Behind the wire feeder on a welding robot's elbow, the customer's wire conduit and welding cable hang down to the floor. Give them something to hang over, and to be tied to, so that they don't drag on the feeder.

You fix to a steel tail plate, 108 mm wide, that slopes 55° down to the rear while the forearm is level, and tips with it. From its lower edge, measured up the slope, it is flat for 51 mm and has M6 threads at 26 and 42 mm, 30 mm to either side of the middle. The cables come up from behind and run forward over the tail to the feeder.

They are held by two bought saddles, each 16 mm wide with M5 holes 72 mm apart, for three 14 mm conduits side by side. The hanging weight can reach 140 N, and the cables rub as the arm moves. One per robot, 800 a year.

The part is one strip of 4.76 mm S235, laser cut, bent and painted. It is 88 mm wide, which takes the saddles' 72 mm hole pitch.

The first 44 mm lie on the tail under four M6 screws. A 42° kink then brings the strip to within 13° of level, so the cables rest on it. The two saddles stand on this straight part, in M5 threads cut in the strip. Welding cable and wire conduit that move want to bend no tighter than about six times their 14 mm, 84 mm. To turn up at the kink so gently they need the 38 mm that is free in front of the saddles; 14 mm would bend them to 22 mm.

The end is rolled down through 130° at 80 mm inside radius. Cables hang over a smooth 85 mm curve, and the cut edge is tucked under, where they can't rub on it. A 25 mm roll would be shorter, but would bend them at 30 mm, only about twice their thickness.

The hook's outer side is 169 mm from the kink. The cables' middle hangs 7 mm further out, and as the forearm tips down the lever grows to 211 mm. At 140 N the kink then sees 29.5 N m on 88 × 4.76² / 6 = 332 mm³, or 89 MPa. S235 yields at 235, so it holds, and it rolls without cracking. A 3.04 mm strip of soft DC01 would see 218 MPa, and can yield at 140. Corners are rounded to 10 mm.

The part in build123d (millimetres):

```python
"""Conduit bracket.

The origin is on the upper face at the kink, in the middle of the width; x runs forward along the saddles' part, which is drawn level.
On the robot the kink lies 7 mm up the slope from the tail's lower edge.
"""

import math
from collections import namedtuple
from build123d import *

Folded = namedtuple("Folded", "path width t holes taps corner rolls", defaults=[(), 8, {}])


def polar(r, angle, centre=(0, 0)):
    return centre[0] + r * math.cos(math.radians(angle)), centre[1] + r * math.sin(math.radians(angle))


def grid(us, vs):
    return [(u, v) for u in us for v in vs]


CLEAR = {3: 3.4, 4: 4.5, 5: 5.5, 6: 6.6, 8: 9, 10: 11, 12: 13.5, 16: 18}
HEAVY_PLATE = 4.76
TAIL_SCREWS = grid((26, 42), (-30, 30))
SADDLES = (194, 220)  # the front one leaves the cables 38 in which to turn up at the kink
SADDLE_PITCH = 72
GUIDE_START, GUIDE_LAP, GUIDE_KINK, GUIDE_LENGTH = 7, 44, 42, 266
HOOK_R, HOOK_ANGLE, HOOK_LENGTH = 80, 130, 207  # the cables bend at six times their 14
CONDUIT_BRACKET = Folded([polar(-HOOK_LENGTH, HOOK_ANGLE, (-GUIDE_LENGTH, 0)), (-GUIDE_LENGTH, 0), (0, 0), polar(GUIDE_LAP, GUIDE_KINK)], 88, HEAVY_PLATE,
                         [(2, CLEAR[6], [(along - GUIDE_START, y) for along, y in TAIL_SCREWS])], [(1, 5, grid(SADDLES, (-SADDLE_PITCH / 2, SADDLE_PITCH / 2)))], 10, {1: HOOK_R})


def on_leg(piece, leg, point):
    """A place on the upper face of a folded strip: (along the leg from its first corner, y)."""
    a, b = (Vector(x, 0, z) for x, z in piece.path[leg:leg + 2])
    way = (b - a).normalized()
    return Plane(a + way * point[0] + Vector(0, point[1], 0), x_dir=way, z_dir=way.cross(Vector(0, 1, 0))).location


piece = CONDUIT_BRACKET

top = [Vector(x, -piece.width / 2, z) for x, z in piece.path]
ups = [on_leg(piece, k, (0, 0)).z_axis.direction for k in range(len(top) - 1)]
under = [p - (a + b) * (piece.t / (1 + a.dot(b))) for p, a, b in zip(top, ups[:1] + ups, ups + ups[-1:])]
side = Face(Wire.make_polygon(top + under[::-1]))
for k in range(1, len(top) - 1):
    rises = ups[k - 1].cross(ups[k]).Y < 0
    for corner, inner in ((top[k], rises), (under[k], not rises)):
        side = side.fillet_2d(piece.rolls.get(k, piece.t) + (0 if inner else piece.t), [side.vertices().sort_by_distance(corner)[0]])
with BuildPart() as part:
    extrude(side, piece.width, dir=(0, 1, 0))
    fillet([e for e in part.edges().filter_by(GeomType.LINE) if abs(e.length - piece.t) < 1e-3], piece.corner)
    for leg, d, points in [*piece.holes, *piece.taps]:
        with Locations(*[on_leg(piece, leg, p) for p in points]):
            Cylinder(d / 2, 2.2 * piece.t, mode=Mode.SUBTRACT)

result = part.part
```
